To make a prosthetic forearm feel light, a spiral spring turns a plastic drum about an arbor. It should give about 150 N mm per radian, within a tenth, and be wound by up to 450°.

All from the arbor's axis:
- Arbor: 8 mm, with a slit 0.85 mm wide right across it, open at one end.
- Drum: inside radius 16.9 at the floor, wall 1.7 mm thick, 12.5 mm of clear width. A slot of about 2 mm crosses the wall and is open toward the lid.
- Outside the slot there is free room to radius 24.

The outer end must not pivot or slide, or the coils will rub. Greased and dry; 1,500 a year.

The room is filled first: strip 12 mm wide, in 10 half turns that grow by 0.78 mm each, about 394 mm long. For 0.65 mm thickness the rate is 206,000 x 12 x 0.65³ / (12 x 394) = 144 N mm per radian. At 450° the strip bends with 206,000 x 0.65 x 7.85 / (2 x 394) = 1,330 MPa. So it is hardened spring strip with a tensile strength of at least 1,900 MPa; the first coil sees more, and its life is to be tested.

A longer, thicker strip would bend with less stress, but lock solid too soon. With 0.75 mm strip in 15 half turns, 587 mm long, the rate is about the same, but the spring locks at about 340°. At 450° its coils would make 8.75 turns at a mean radius of 580 / (2π x 8.75) = 10.5 mm; even solid they are 8.75 x 0.75 = 6.6 mm deep, so they would have to start 7.3 mm from the axis, and the bending draws their start in from 8.4 to only about 7.6. The 10 half turns become 6.25 turns at a mean radius of 386 / (2π x 6.25) = 9.8 mm, and their start is drawn in to about 7.2 mm. That leaves each turn 2 x (9.8 - 7.2) / 6.25 = 0.8 mm on average, for 0.65 mm strip.

It is wound from the inner end outward. That end is a 7.8 mm straight, which slides into the slit.

A simple hook would pivot in the wall. So the outer end passes through the slot, folds back round the wall at 3.2 mm radius, and ends in a 6 mm leg that bears on the outside. This clamps its angle, and the coils bend more evenly.

CAD program (FreeCAD, mm):

```python
"""Spiral spring."""

import math
import FreeCAD as App
import Part
from FreeCAD import Vector

SPIRAL_T = 0.65
SPIRAL_W = 12
SPIRAL_HOOK_R = 3.2
SPIRAL_HALF_TURNS = 10  # 15, of 0.75 mm strip, would lock solid at about 340 degrees
SPIRAL_STEP = 0.78
SPIRAL_BACK, SPIRAL_KNEE, SPIRAL_LEG = 2, 48, 6  # the straight after the fold, the knee's angle, and the leg
ARBOR_D = 8


def polar(r, angle, centre):
    return centre + Vector(r * math.cos(math.radians(angle)), r * math.sin(math.radians(angle)), 0)


def bearing(a, b):
    """The direction from a to b, in degrees."""
    return math.degrees(math.atan2(b.y - a.y, b.x - a.x))


def strip(start, heading, moves, thickness):
    """The edge-on outline of a strip that follows the moves."""
    sides = ([], [])
    ends = [polar(k * thickness / 2, heading + 90, start) for k in (1, -1)]
    for amount, r in moves:
        if r:
            centre = polar(math.copysign(r, amount), heading + 90, start)
            stations = [(polar(math.copysign(r, amount), heading + amount * f - 90, centre), heading + amount * f) for f in (0, 0.5, 1)]
        else:
            stations = [(start, heading), (polar(amount, heading, start), heading)]
        for side, k in zip(sides, (1, -1)):
            points = [polar(k * thickness / 2, way + 90, p) for p, way in stations]
            side.append(Part.Arc(*points).toShape() if r else Part.makeLine(*points))
        start, heading = stations[-1]
    tail = Part.makeLine(*(polar(k * thickness / 2, heading + 90, start) for k in (1, -1)))
    return Part.Face(Part.Wire([*sides[0], tail, *reversed(sides[1]), Part.makeLine(*ends)]))


def spiral_way():
    """From the slit in the arbor, in half turns that grow, out through the drum's wall and back onto it; the slit lies along X."""
    out = ARBOR_D / 2 + 0.1
    first = math.hypot(out, SPIRAL_HOOK_R) + SPIRAL_HOOK_R
    coils = [(180, first + SPIRAL_STEP * (k + 0.5)) for k in range(SPIRAL_HALF_TURNS)]
    hook = [(-180, SPIRAL_HOOK_R), (SPIRAL_BACK, 0), (-SPIRAL_KNEE, SPIRAL_HOOK_R), (SPIRAL_LEG, 0)]
    # the strip leaves the slit toward -X, so that after an even number of half turns its hook meets the drum's slot
    return Vector(ARBOR_D / 2 - 0.3, 0, 0), 180, [(ARBOR_D - 0.2, 0), (90 + bearing(Vector(0, 0, 0), Vector(out, SPIRAL_HOOK_R, 0)), SPIRAL_HOOK_R), *coils, *hook]


profile = strip(*spiral_way(), SPIRAL_T)
profile.translate(Vector(0, 0, -SPIRAL_W / 2))

result = profile.extrude(Vector(0, 0, SPIRAL_W))
Part.show(result)
```
